- One of two equal fingers with which a coffee robot holds paper cups and a 1 kg steel milk jug.
- Datum: the centre of the jaw's seat, z = 0, with +z away from the gripper. The finger closes toward −x.
- The seat is 14 × 22 mm, with M3 threads at y = ±7, 6 deep.
- The cup's axis runs along y, 46 mm above the seat and on the gripper's centre line. The seat is 18 mm from that line when open and 10 when closed.
- Cups are 70 mm across where held. Closed on its stops, the pair must leave a circle of about 68 mm, so that no cup is crushed.
- Six rubber pads per finger, 8 mm across and 3 high, are stuck on.
- Grip 40 N.
- Hot milk and wiping.
- 6,000 a year at first, but cup shapes will change from site to site.

A mould would tie us to one cup. Sintered PA12 needs no tool, and a new shape is a new file. The finger is built lying on its edge, so that the blade bends along the layers. Bare from the sinter it would miss the need for wiping: its skin is rough and slightly porous, and milk would lodge there. So the finger is vapour-smoothed all over before the pads are stuck on, which melts the skin smooth and closes its pores. That adds a step to each batch, but still no tool.

The blade is 28 mm wide and curves round the cup at 38 mm radius. Three rows of flats take the pads, whose faces then lie 35.2 mm from the blade's own centre. That centre is 1 mm past the gripper's line when closed, which gives 2 × 34.2 = 68.4 mm: a 70 mm cup gives by 0.8 mm a side.

The blade is 6 mm thick in the middle and 3 at its edges. With all 40 N on the top pads, about 30 mm above the root block, it sees 1,200 N mm, or roughly 10 MPa on a mean section of 28 × 5 mm.

The solid root takes two M3 screws, sunk so that 3 mm of nylon lies under their heads. The tip is oval, without corners to catch a cup's rim.

The part in OpenSCAD (millimetres):

```openscad
// Cup finger. It stands on its jaw at the origin, and closes toward -x.

$fn = 96;
eps = 0.01;

CLEAR = 3.4;  // M3
JAW_SIZE = [14, 22, 6];
JAW_SCREWS = 14;
CUP_R = 38;
CUP_AT = [-11, 46];
FINGER_T = 6;
FINGER_H = 28;
FINGER_ROOT = 10;
FINGER_END = 23;
FINGER_TIP = 32;   // length of the cup finger's oval tip
FINGER_CROWN = 3;  // how far its back falls off toward the edges
PAD_ANGLES = [-46, -20, 5];
FINGER_GRIP = 3;

back = CUP_R + FINGER_T;
crown_r = (pow(FINGER_H / 2, 2) + pow(FINGER_CROWN, 2)) / (2 * FINGER_CROWN);

// Extrudes a side view, drawn in x and z, to both sides of the middle.
module side_view(width) {
    rotate([90, 0, 0])
        linear_extrude(width, center = true)
            children();
}

module slot_arc(r, start, end, width) {
    polygon([
        for (a = [start:1:end]) (r + width / 2) * [cos(a), sin(a)],
        for (a = [end:-1:start]) (r - width / 2) * [cos(a), sin(a)]
    ]);
    for (a = [start, end])
        rotate(a) translate([r, 0]) circle(d = width);
}

// the blade has a crowned back
module blade_profile() {
    offset(r = 1.2, $fn = 48) offset(delta = -1.2)
        intersection() {
            translate([CUP_R, -FINGER_H / 2]) square([FINGER_T + 1, FINGER_H]);
            translate([back - crown_r, 0]) circle(crown_r, $fn = 180);
        }
}

// oval tip
module tip_outline() {
    translate([0, CUP_AT[1] + back * sin(FINGER_END) - FINGER_TIP]) {
        scale([(FINGER_H / 2 + 0.2) / FINGER_TIP, 1]) circle(FINGER_TIP, $fn = 240);
        translate([-(FINGER_H + 1) / 2, -CUP_AT[1]]) square([FINGER_H + 1, CUP_AT[1]]);
    }
}

module blade() {
    intersection() {
        translate([CUP_AT[0], 0, CUP_AT[1]])
            rotate([90, 0, 0])
                rotate([0, 0, -85])
                    rotate_extrude(angle = 125, $fn = 192)
                        blade_profile();
        side_view(2 * FINGER_H)
            translate(CUP_AT)
                slot_arc(CUP_R, -70, FINGER_END, 2 * FINGER_T + 1);
        rotate([90, 0, 90])
            linear_extrude(2 * CUP_R, center = true)
                tip_outline();
    }
}

module root() {
    fillet_r = 3;
    side_view(JAW_SIZE[1] + 2)
        difference() {
            hull() {
                polygon([[-7, 0], [21, 19], [-7, 19]]);
                translate([9 - fillet_r * tan(atan2(19, 21 - 9) / 2), fillet_r])
                    circle(fillet_r);
            }
            translate(CUP_AT) circle(CUP_R + 0.5, $fn = 192);
        }
}

// a flat for each row of pads
module pad_flats() {
    side_view(2 * FINGER_H)
        translate(CUP_AT)
            for (a = PAD_ANGLES)
                rotate(a)
                    polygon([[CUP_R - 1, -6], [CUP_R + 0.2, -4.3],
                             [CUP_R + 0.2, 4.3], [CUP_R - 1, 6]]);
}

module finger_holes() {
    for (side = [-1, 1])
        translate([0, side * JAW_SCREWS / 2, 0]) {
            translate([0, 0, FINGER_GRIP]) cylinder(d = 6.2, h = FINGER_ROOT);
            translate([0, 0, -1]) cylinder(d = CLEAR, h = FINGER_GRIP + 1 + eps);
        }
}

// sintered PA12, vapour-smoothed all over before the pads are stuck on
difference() {
    union() {
        blade();
        root();
    }
    pad_flats();
    finger_holes();
}
```
